Six tubes of a wind chime hang in a circle from this part, outdoors all year, and 400 are needed a year. Measured from its axis and underside, the tube centres lie 97 mm out, 60° apart, with their tops 25 mm below; each tube hangs on a 1.6 mm cord whose two ends rise through the part 43 mm either side of that centre, square to the radius, to 4.8 mm knots that should not show from the side, while one support cord over each tube's centre runs from a 4.8 mm knot underneath to a ring on the axis, 154 mm up. It may be 300 mm across and weigh 0.95 kg, must let another cord swing freely through its middle, and carries up to 43 N at each support knot and 16 N at each tube knot.

UV-stabilised HDPE board suits this: it stands sun, rain and frost unpainted, where plain HDPE would turn brittle in the sun, and a router cuts it from both faces. The disc is 267 mm across and 19 mm thick. Solid, it would weigh 0.99 kg; a 105 mm opening brings it to 0.83 kg and clears the middle cord.

Each tube gets three 2 mm holes in line. The outer two have pockets from above, 6 mm wide and 8 mm deep, which sink the 4.8 mm knots out of sight and leave 11 mm of board below. The middle one is flat underneath, where the support knot bears: 43 N on 15 mm² is 2.9 MPa, low for HDPE.

Where a cord leaves its hole at a slant, the mouth is countersunk to 4 mm. This matters most on top, where the support cords lean about 35°. The rim is rounded to 8 mm and the opening to 3 mm.

CAD program (OpenSCAD, mm):

```openscad
// Top plate.

$fn = 96;

CORD_HOLE = 2;  // flat where the knot bears, countersunk where the cord leaves
CORD_SINK = 4;
POCKET_D = 6;  // for the knots of the tubes' cords
POCKET_DEPTH = 8;
PLATE_D = 267;  // 3/4 in plastic lumber
PLATE_T = 19;
RIM_R = 8;
OPENING_D = 105;
EDGE_R = 3;  // on the plate's opening
TUBE_CIRCLE_R = 97;
FIRST_BEARING = 150;  // of the shortest tube
TUBES = [
    ["A", 0, 212],
    ["B", 2, 227],
    ["C", 4, 242],
    ["D", 5, 258],
    ["E", 6, 270],
    ["F", 7, 282],
];
SLING_SPAN = 86;  // between the two plate holes of one tube
BRIDLE_HOLE = [TUBE_CIRCLE_R, 0];
SLING_HOLES = [for (side = [-1, 1]) [TUBE_CIRCLE_R, side * SLING_SPAN / 2]];

eps = 0.01;

module plate() {
    rotate_extrude($fn = 192)
        hull() {
            for (z = [RIM_R, PLATE_T - RIM_R])
                translate([PLATE_D / 2 - RIM_R, z])
                    circle(r = RIM_R, $fn = 48);
            for (z = [EDGE_R, PLATE_T - EDGE_R])
                translate([OPENING_D / 2 + EDGE_R, z])
                    circle(r = EDGE_R, $fn = 48);
        }
}

// countersunk at the top
module bridle_hole() {
    rotate_extrude()
        polygon([
            [0, -eps],
            [CORD_HOLE / 2, -eps],
            [CORD_HOLE / 2, PLATE_T - (CORD_SINK - CORD_HOLE) / 2],
            [CORD_SINK / 2 + eps, PLATE_T + eps],
            [0, PLATE_T + eps],
        ]);
}

// knot pocket at the top, countersunk at the bottom
module sling_hole() {
    rotate_extrude()
        polygon([
            [0, -eps],
            [CORD_SINK / 2 + eps, -eps],
            [CORD_HOLE / 2, (CORD_SINK - CORD_HOLE) / 2],
            [CORD_HOLE / 2, PLATE_T - POCKET_DEPTH],
            [POCKET_D / 2, PLATE_T - POCKET_DEPTH],
            [POCKET_D / 2, PLATE_T + eps],
            [0, PLATE_T + eps],
        ]);
}

difference() {
    plate();

    for (i = [0 : len(TUBES) - 1])
        rotate(FIRST_BEARING + i * 360 / len(TUBES)) {
            translate(BRIDLE_HOLE)
                bridle_hole();
            for (p = SLING_HOLES)
                translate(p)
                    sling_hole();
        }
}
```
